We need the hand lever for a 690 V breaker's door handle. It must insulate, and its front gets splashed. Sizes in mm from handle axis and door plate's face: x along the grip, y up, z out.

110 N anywhere on the grip may give 8 N m at most. Leave room for fingers, and stay below z 52.

- Door plate: 20.3 bore in a 26.4 collar up to z 4.7, 20x2 O-ring behind.
- Socket: 12.4 square spigot up to z 12.5, held by a 3.5 screw. It must fit one way only.
- Hasp: x -21.5 to 38.8, 18.2 wide. It tips 40° on a 4x29 pin at x -7.5, z 30. Beyond x 13 it reaches down to z 21.6.
- Lock pin: 5, at x -18, sprung, slides 8.3, takes 444 N at the plate.
- Detent: 6 ball and spring at y 21.

Yearly need: 20,000.

A hand holds this part, so I mould it in glass-filled PA6, which insulates. It is hollow from behind, with a 2.4 mm skin.

It reaches 64 mm, where 110 N gives 110 × 0.064 = 7.0 N m. Along the grip the underside rises from 26.5 to about 31 mm above the plate, to clear the fingers.

A 20 mm journal runs in the plate. In it is a 12.5 mm square recess with one corner rounded less than the other three, so the socket enters one way only.

The pocket's floor stops the hasp at both ends of its swing. It ends 12 mm from the axis, so the hasp's deep tail can pass. The pivot hole is blind, with 1.7 mm of plastic at its end, so nobody can drive the pin out.

A locked lever puts 8 / 0.018 = 444 N on the lock pin, so its guide is tied to the skirt.

CAD program (build123d, mm):

```python
"""Lever."""

from math import cos, radians, sin, tan
from build123d import *

HASP_SWING = 40
PLATE = 96
PLATE_T = 16
WALL = 2.4
RIB_DRAFT = 0.5
JOURNAL = 20
THRUST_Z = 13.2
LEAD_IN = 0.3
SPIGOT = 12.4
SPIGOT_TOP = 28.5
END_PLAY = 0.2
FLANGE_Z = THRUST_Z - END_PLAY
BOSS_R, SHOULDER, LEVER_L, GRIP_HALF, GRIP_CORNER, LEVER_DRAFT = 27.6, 21, 65, 17, 11, 2.5
CROWN = [(-30, 34.5), (10, 41.5), (68, 44)]
UNDERSIDE = [(28.3, 16), (31, 23), (38, 26.5), (70, 32)]
HORN_X, HORN_R, SCALLOP_R, SHOULDER_R, CROWN_R = -10.5, 10, 2, 1.8, 1.5
POCKET_ENDS, POCKET_W, LEVER_TOP = (-24, 39.2), 19.4, 45
PIVOT = Vector(-7.5, 30)
PIVOT_D = 4
PIVOT_FLOOR = -14  # the hole is blind, so the pin cannot be driven out
PIVOT_GRIP = 0.04
FLOOR_DROP, FLOOR_SLOPE, FLOOR_END, POCKET_WALL, PIVOT_WEB, LEVER_BOSS = 5.5, 6, 12, 1.8, 6.4, (7, 2.9)
LOCK_X = -18
LOCK_D = 5
LOCK_HEAD = (8, 1.5)
LOCK_SEAT = 11
CAM_X = -20
CAM_R = 1
LOCK_BOSS = 8.6
LOCK_BARREL = 11.6
LOCK_MOUTH = 10
LOCK_GUIDE = 14
LOCK_TIE = 3.4
LOCK_TRAVEL = (PIVOT.X - CAM_X) * sin(radians(HASP_SWING)) + CAM_R * (1 - cos(radians(HASP_SWING)))
DETENT_Y = 21
DETENT_BORE = 6.3
DETENT_BOSS = 9.8
DETENT_SEAT = SHOULDER - WALL
UP = (Align.CENTER, Align.CENTER, Align.MIN)


def level(z):
    return Plane.XY.offset(z)


def lean(depth, angle):
    return depth * tan(radians(angle))


def drafted(sketch, length, angle):
    """A sketch drawn along z, narrowing by the draft angle."""
    solids = []
    for face in sketch.faces():
        prism = Solid.extrude(face, (0, 0, length))
        sides = prism.faces() - prism.faces().filter_by(Plane.XY)
        solids.append(prism.draft(sides, Plane(face.center(), z_dir=(0, 0, length)), angle))
    return Part(solids)


def turned(*outline):
    """A round piece from the (radius, z) corners of its outline."""
    with BuildPart() as piece:
        with BuildSketch(Plane.XZ):
            Polygon(*outline, align=None)
        revolve(axis=Axis.Z)
    return piece.part


def below_crown(drop=0):
    """All that lies behind the lever's arched front."""
    arch = [(x, z - drop) for x, z in CROWN]
    with BuildPart() as block:
        with BuildSketch(Plane.XZ):
            with BuildLine():
                ThreePointArc(*arch)
                Polyline(arch[0], (arch[0][0], END_PLAY), (arch[2][0], END_PLAY), arch[2])
            make_face()
        extrude(amount=PLATE / 2, both=True)
    return block.part


def under_grip():
    """Room for the fingers."""
    foot, end = (BOSS_R + 0.4, 0), UNDERSIDE[3]
    with BuildPart() as room:
        with BuildSketch(Plane.YZ):
            with BuildLine():
                ThreePointArc(*UNDERSIDE[:3])
                Polyline(UNDERSIDE[2], end, (end[0], 0), foot, UNDERSIDE[0])
            make_face()
        revolve(axis=Axis.Z)
    return room.part


def lever_body(wall=0):
    """The conical hub, scalloped each side, and the grip; with a wall, the hollow in them."""
    with BuildPart() as scallop:
        with BuildSketch(level(LEVER_TOP)) as plan:
            with Locations((HORN_X - HORN_R - wall, GRIP_HALF - wall - lean(LEVER_TOP, LEVER_DRAFT))):
                RectangleRounded(LEVER_L, LEVER_L, HORN_R + wall, align=Align.MIN)
        add(drafted(plan.sketch, SHOULDER - wall - LEVER_TOP, LEVER_DRAFT))
        fillet(scallop.edges().group_by(Axis.Z)[0], SCALLOP_R + wall)
    with BuildPart() as body:
        Cone(BOSS_R - wall, BOSS_R - wall - lean(LEVER_TOP, LEVER_DRAFT), LEVER_TOP, align=UP)
        add([scallop.part, scallop.part.mirror(Plane.XZ)], mode=Mode.SUBTRACT)
        if not wall:
            skirt = body.faces().filter_by(GeomType.CONE).sort_by(SortBy.AREA)[-1]
            fillet([e for e in skirt.edges() if 1 < e.center().Z < LEVER_TOP - 1 and abs(e.center().Y) > 1], SHOULDER_R)
        with BuildSketch(mode=Mode.PRIVATE) as grip:
            Rectangle(LEVER_L - wall, 2 * (GRIP_HALF - wall), align=(Align.MIN, Align.CENTER))
            fillet(grip.vertices().group_by(Axis.X)[-1], GRIP_CORNER - wall)
        add(drafted(grip.sketch, LEVER_TOP, LEVER_DRAFT))
        add(below_crown(wall), mode=Mode.INTERSECT)
        fillet(body.faces().sort_by(Axis.Z)[-1].edges(), wall / 4 or CROWN_R)
    return body.part


def obround(ends, width, grown=0):
    """The outline of the hasp's pocket, drawn back from the lever's front."""
    with BuildSketch(level(LEVER_TOP)) as plan:
        with Locations((sum(ends) / 2, 0)):
            SlotOverall(ends[1] - ends[0] + 2 * grown, width + 2 * grown)
    return drafted(plan.sketch, -PIVOT.Y, 1)


def pocket_floor(drop):
    return Plane(Pos(PIVOT.X, 0, PIVOT.Y) * Rot(0, -FLOOR_SLOPE, 0)).offset(-FLOOR_DROP - drop)


def pocket(grown=0):
    room = obround(POCKET_ENDS, POCKET_W, grown).split(pocket_floor(grown))
    return room.fillet(0.5 + grown / 2, room.faces().sort_by(Axis.Z)[0].edges())


def floor_window():
    """The pocket's outer half has no floor, so that the hasp's cheeks pass."""
    return obround(POCKET_ENDS, POCKET_W).split(pocket_floor(POCKET_WALL)).split(Plane.YZ.offset(FLOOR_END))


def lock_bore():
    """Guide, spring barrel, and a tapered mouth that leads the pin's head in."""
    r, head, lowest = LOCK_D / 2 + 0.1, LOCK_HEAD[0] / 2, PIVOT.Y - LOCK_HEAD[1] - LOCK_TRAVEL
    return turned((0, 0), (r + 0.1, 0), (r, LOCK_SEAT), (head - 0.4, LOCK_SEAT), (head + 0.3, lowest),
                  (LOCK_MOUTH / 2, PIVOT.Y - FLOOR_DROP), (0, PIVOT.Y - FLOOR_DROP))


def spigot(play, top):
    """The square drive from lever to socket; one full corner lets it in one way only."""
    with BuildSketch(level(FLANGE_Z)) as square:
        Rectangle(SPIGOT + play, SPIGOT + play)
        corners = square.vertices().sort_by(Axis((0, 0, 0), (1, 1, 0)))
        fillet(corners[:3], 2.6)
        fillet(square.vertices().sort_by(Axis((0, 0, 0), (1, 1, 0)))[-1], 0.8)
    return drafted(square.sketch, top - FLANGE_Z, 1)


def pivot_bore(d):
    return Solid.make_cylinder(d / 2, PLATE, Plane((PIVOT.X, PIVOT_FLOOR, PIVOT.Y), z_dir=(0, 1, 0)))


def lever_post():  # the journal, with the square recess and the screw boss in it
    post_end, seat = THRUST_Z - PLATE_T, SPIGOT_TOP - PLATE_T
    with BuildPart() as post:
        with Locations((0, 0, post_end)):
            Cone(JOURNAL / 2, JOURNAL / 2 + lean(PIVOT.Y - 2, 0.5), PIVOT.Y - 2, align=UP)
        chamfer(post.edges().sort_by(Axis.Z)[0], 2 * LEAD_IN)
        add(Pos(0, 0, -PLATE_T) * spigot(0.1, PLATE_T + SHOULDER + 1.5), mode=Mode.SUBTRACT)
        with Locations((0, 0, seat)):
            Cone(LEVER_BOSS[0] / 2, LEVER_BOSS[0] / 2 + 0.15, SHOULDER + 2 - seat, align=UP)
            Cone(LEVER_BOSS[1] / 2, LEVER_BOSS[1] / 2 - 0.15, SHOULDER + 3 - seat, align=UP, mode=Mode.SUBTRACT)
    return post.part


def lever_hollow():  # cored from behind
    guide, barrel, web, top = LOCK_BOSS / 2, LOCK_BARREL / 2, PIVOT_WEB / 2, PIVOT.Y - FLOOR_DROP
    with BuildPart() as hollow:
        add(lever_body(WALL))
        add([pocket(POCKET_WALL), lever_post()], mode=Mode.SUBTRACT)
        with Locations((LOCK_X, 0)):  # the lock pin's spring barrel, then its guide, tied to the skirt
            add(turned((0, LOCK_SEAT - 3), (guide, LOCK_SEAT - 3), (barrel, LOCK_SEAT - 1), (barrel + 0.2, top), (0, top)),
                mode=Mode.SUBTRACT)
        with BuildSketch(mode=Mode.PRIVATE) as tie:
            with Locations((LOCK_X, 0)):
                SlotOverall(LOCK_GUIDE, LOCK_BOSS + 0.6, rotation=90)
                Rectangle(BOSS_R, LOCK_TIE, align=(Align.MAX, Align.CENTER))
        add(drafted(level(top) * tie.sketch, -top, RIB_DRAFT), mode=Mode.SUBTRACT)
        with Locations((0, DETENT_Y)):  # the detent's barrel
            Cone(DETENT_BOSS / 2, DETENT_BOSS / 2 + lean(SHOULDER, RIB_DRAFT), SHOULDER, align=UP, mode=Mode.SUBTRACT)
        with Locations((0, DETENT_Y, END_PLAY)):
            Cone(DETENT_BORE / 2, DETENT_BORE / 2 - lean(DETENT_SEAT, RIB_DRAFT), DETENT_SEAT - END_PLAY, align=UP)
        with BuildSketch(Plane.XZ):  # webs that carry the pivot pin
            with Locations(PIVOT):
                Circle(web)
                Trapezoid(PIVOT_WEB + 2 * lean(10, 2), 10, 92, align=(Align.CENTER, Align.MIN))
        extrude(amount=GRIP_HALF, both=True, mode=Mode.SUBTRACT)
    return hollow.part


with BuildPart() as lever:
    add(lever_body())
    add(lever_post())
    for cut in (under_grip(), lever_hollow(), pocket(), floor_window(), Pos(LOCK_X, 0) * lock_bore(), pivot_bore(PIVOT_D - PIVOT_GRIP)):
        add(cut, mode=Mode.SUBTRACT)

result = lever.part
```
